A cassette slides out of a robot's back. One thumb must release it and pull it out, through this sliding piece.

Datum: outer back face, middle, underside of the cassette's cover; y into the robot, z up, in mm.

- Cover: 2.2 thick, with a slot 14.4 wide to y 16 and a thumb opening 26 wide to y 11.6.
- Back wall: 2 thick, notched 29.4 wide down to z −14.5.
- Rails inside at y 4.4 to 8, 29.6 apart.
- Fixed catch in the robot: 18 wide, y 9.7 to 11.7, underside at z 2.5. On the way in and out, the latch passes the robot's rim: its outer edge, at y −3 to −1, hangs down to z 2.8, and its inner part is at z 4.1.
- Spring: 5 outside, centred at y 16.9, standing at z −14.9; 2.7 N at 11.9 long, 0.54 N/mm.
- Stroke: 2 down, stopped by the notch. It must catch by itself when the cassette is pushed in.
- Dust and splashes; 60,000 a year.

It slides dry in dust on plastic walls, so I choose acetal, injection moulded.

The barb is 14 mm wide and rises to z 4.0, just under the rim's inner part. It overlaps the catch by 1.5 mm, and the 2 mm stroke clears it by 0.5 mm. Its front slopes at about 31°, so the catch presses it down as the cassette goes in. Its back is upright and holds. The rim's outer edge hangs 1.2 mm lower than the barb's top, and presses it down in the same way. On the way out the full stroke clears this edge by 0.8 mm, but the thumb must keep the floor down for the first 13 mm of the pull, or the barb's back catches there.

The body has a thumb pocket 26 mm wide and 10.7 mm deep. The pocket is open at the back but for a lip 2 mm high: the thumb presses the floor down, then pulls on the lip. Side wings 2 mm thick run between wall and rails and pass the pull to the cassette.

A blind bore of 5.6 mm takes the spring up to z −3. The push needed grows from 2.7 to 3.8 N. The body's shoulder stops under the cover.

CAD program (CadQuery, mm):

```python
"""Latch. A slider with a pocket for the thumb, which presses its floor down to free the barb, and pulls the cassette out by its lip.

Drawn in the robot's own frame: the brief's datum lies at y = -172, z = 69.7."""

import cadquery as cq

DRAFT = 0.6
TUB_BACK = -172
TUB_TOP = 69.7
COVER_TOP = 71.9
LATCH_Y = -157.7
LATCH_W = 29


def block(x0, x1, y0, y1, start, end, r=0):
    """A rectangle, with round corners if r is given, drawn out along z; it narrows from start to end by the draft."""
    outline = cq.Sketch().rect(x1 - x0, y1 - y0)
    if r:
        outline = outline.vertices().fillet(r)
    return (
        cq.Workplane("XY", origin=((x0 + x1) / 2, (y0 + y1) / 2, start))
        .placeSketch(outline)
        .extrude(end - start, taper=DRAFT)
    )


def peg(r, at, start, end):
    """A disc drawn out along z; it narrows from start to end by the draft."""
    return cq.Workplane("XY", origin=(at[0], at[1], start)).circle(r).extrude(end - start, taper=DRAFT)


LATCH_PAD, THUMB_W = 57.2, LATCH_W - 3
LATCH_GUIDE = (0, LATCH_Y + 2.6)

back, half, floor = TUB_BACK - 0.6, LATCH_W / 2, LATCH_PAD + 1.8

thumb_notch = block(-THUMB_W / 2, THUMB_W / 2, TUB_BACK - 3, TUB_BACK + 2.4, TUB_TOP, LATCH_PAD + 3.8)

barb = (
    cq.Workplane("YZ")
    .polyline([
        (LATCH_Y - 2.5, TUB_TOP),
        (LATCH_Y + 1.5, TUB_TOP),
        (LATCH_Y + 1.45, COVER_TOP),
        (LATCH_Y - 1.5, 73.7),
        (LATCH_Y - 2.45, 73.7),
    ])
    .close()
    .extrude(8, both=True)
    .intersect(block(-7, 7, -200, 0, TUB_TOP, 75))
)

latch = (
    block(-half, half, back, LATCH_Y - 0.7, TUB_TOP, LATCH_PAD)
    .union(block(-half - 2, half + 2, TUB_BACK + 2.3, TUB_BACK + 4.3, TUB_TOP, LATCH_PAD))  # its wings slide on the wall
    .union(peg(4.2, LATCH_GUIDE, TUB_TOP, LATCH_PAD))
    .cut(block(-THUMB_W / 2, THUMB_W / 2, back + 1.5, LATCH_Y - 2.5, TUB_TOP, floor, r=1))
    .cut(thumb_notch)
    .cut(peg(2.8, LATCH_GUIDE, LATCH_PAD, TUB_TOP - 3))
    .union(barb)
)

result = latch
```
